A stacker's hydraulic ram raises the forks through two leaf chains, each of which turns over one of these wheels on the ram's head.

- Chain: LH0844, plates 12 mm high, needing a path 20.6 mm wide. Its centreline must run 48 mm from the wheel's axis, as the anchors hang there.
- A keeper bar crosses 56 mm above the axis.
- Bearing: a dry-running wrapped bush, 28 mm outside, 25 mm bore and 20 mm long, sold to be pressed into an H7 seat.
- Side room: 25 mm between two shim rings.
- Load: 7.5 kN in each run of chain, so 15 kN on the axis.
- Motion: two and a half turns for each full lift, many times a day, with oil from the chain only.
- 600 wheels a year.

The chain's centreline at 48 mm and its 12 mm plates fix the tread at 84 mm diameter. The plates touch it only along narrow edges, so a soft tread would soon be scored. C45 can be induction hardened there and still leaves an easy core to bore. The wheel is turned, grooved and bored in two set-ups; after hardening, the 28 mm seat is ground to H7.

The rims stand 6 mm above the tread, half the chain's height. That guides the plates and stays well below the keeper. The groove is 20.6 mm wide in a wheel of 24.8 mm, which leaves rims of 2.1 mm and 0.2 mm of side play. Corners of 1 mm radius at the tread's edges avoid a sharp notch beside the hardened zone.

The bush sees 15 kN / (25 × 20 mm²) = 30 MPa. The web is left solid, as turning it out would save little mass.

The model, in CadQuery:

```python
"""Sheave. Its tread is hardened for the chain's plates. Its bore is H7, as ISO 3547 asks: the wrapped bush is sold oversize, and brings the press."""

import math
import cadquery as cq

CHAIN_R = 48
CHAIN_H = 12
CHAIN_W = 20.6
SHEAVE_W = 25
SHEAVE_BORE = 28
TREAD_FILLET = 1


def spin(*corners):
    """Revolves corners (diameter, z) about z."""
    return cq.Workplane("XZ").polyline([(d / 2, z) for d, z in corners]).close().revolve(360, (0, 0), (0, 1))


def make_sheave_blank():
    half, tread, rim = SHEAVE_W / 2 - 0.1, 2 * CHAIN_R - CHAIN_H, 2 * CHAIN_R
    side = [(tread, CHAIN_W / 2), (rim, CHAIN_W / 2), (rim, half), (SHEAVE_BORE + 1, half), (SHEAVE_BORE, half - 0.5)]
    return spin(*[(d, -z) for d, z in side[::-1]], *side)


sheave = (
    make_sheave_blank()
    .edges("%CIRCLE")
    .filter(lambda e: math.isclose(e.radius(), CHAIN_R - CHAIN_H / 2))
    .fillet(TREAD_FILLET)
)

result = sheave
```
